Two AA cells lie side by side in a toy's hand box, one each way round. At the box's closed end this part joins them in series.

Heights are from the table, widths from the box's centreline. Cell axes are at ±7.25 mm, height 8.6 mm. One cell offers its plus. On the other side a coil spring, 4.5 mm inside and 5.5 mm outside, is soldered to this part and presses the minus with up to 6 N. Ribs in the ABS shell back it behind each cell.

It is pushed up from below to a seat at 15.7 mm, between cheeks at ±11.85 mm that run down to 8 mm, in a gap 0.35 mm deep. It must stay there when cells are changed.

The battery cover's latch, 6 mm wide, stands in the middle up to 13.7 mm. Two cover lugs, from 10.15 to 11.55 mm off centre, reach 7.3 mm. Current is up to 0.39 A. 20,000 a year.

The latch stands exactly where a plain plate would cross, so the part becomes a bridge. Two contact areas are joined by a 1.7 mm bar above a gap 7.2 mm wide, which leaves 0.3 mm over the latch. The bar's 0.51 mm² carries 0.39 A with a loss of about a millivolt. The lower outer corners are notched for the cover's lugs.

A 0.3 mm sheet fits the 0.35 mm gap. DC01 solders and forms well, and nickel keeps the contact clean. Stamping makes the outline and dimples together.

Each cell axis has a dimple 0.6 mm high. One touches the plus, and the other centres the spring, whose 4.5 mm inside passes its 4.2 mm base.

The plate is 23.7 mm wide. A barb on each side slopes out by 0.3 mm towards its lower end, so it slides up easily and bites into the cheek against coming down. Chamfered top corners start it between the cheeks.

CAD program (build123d, mm):

```python
"""Link contact."""

import functools
from build123d import *

CELL_Y = 7.25
CELL_Z = 8.6
STRIP = 0.3
CONTACT_TOP, CONTACT_LENGTH, CONTACT_HALF, CONTACT_CORNER = 15.7, 10.4, 4.6, 1.2
DIMPLE, DIMPLE_HEIGHT = 3, 0.6
LINK_BAR, LINK_GAP = 1.7, 7.2  # the latch stands in the gap
LINK_NOTCH_X, LINK_NOTCH_Y = 8.1, 10  # room for the cover's lugs
BARB_X, BARB_LENGTH, BARB = 6, 2, 0.3
LINK_HALF = CELL_Y + CONTACT_HALF
DIMPLE_X = CONTACT_TOP - CELL_Z
LOW = (Align.CENTER, Align.CENTER, Align.MIN)


def both(x, y):
    return [(x, y), (x, -y)]


def contact_plate(half, dimples):
    """Lies on its back: x down from its top edge, z toward the cells."""
    with BuildPart(mode=Mode.PRIVATE) as plate:
        with BuildSketch() as outline:
            Rectangle(CONTACT_LENGTH, 2 * half, align=(Align.MIN, Align.CENTER))
            chamfer(outline.vertices().group_by(Axis.X)[0], CONTACT_CORNER)
            Polygon(*both(BARB_X - BARB_LENGTH, half), *both(BARB_X, -half - BARB), align=None)
        extrude(amount=STRIP)
        for z, mode in ((STRIP, Mode.ADD), (0, Mode.SUBTRACT)):
            with Locations([(DIMPLE_X, y, z) for y in dimples]):
                Cone(DIMPLE / 2 + DIMPLE_HEIGHT, DIMPLE / 2, DIMPLE_HEIGHT, align=LOW, mode=mode)
    return plate.part


@functools.cache
def make_link_contact():
    with BuildPart() as link:
        add(contact_plate(LINK_HALF, (-CELL_Y, CELL_Y)))
        with BuildSketch():
            with Locations((LINK_BAR, 0)):
                Rectangle(CONTACT_LENGTH, LINK_GAP, align=(Align.MIN, Align.CENTER))
            with Locations(both(LINK_NOTCH_X, LINK_HALF)):
                Rectangle(CONTACT_LENGTH, 2 * (LINK_HALF - LINK_NOTCH_Y), align=(Align.MIN, Align.CENTER))
        extrude(amount=STRIP, mode=Mode.SUBTRACT)
    return link.part


result = make_link_contact()
```
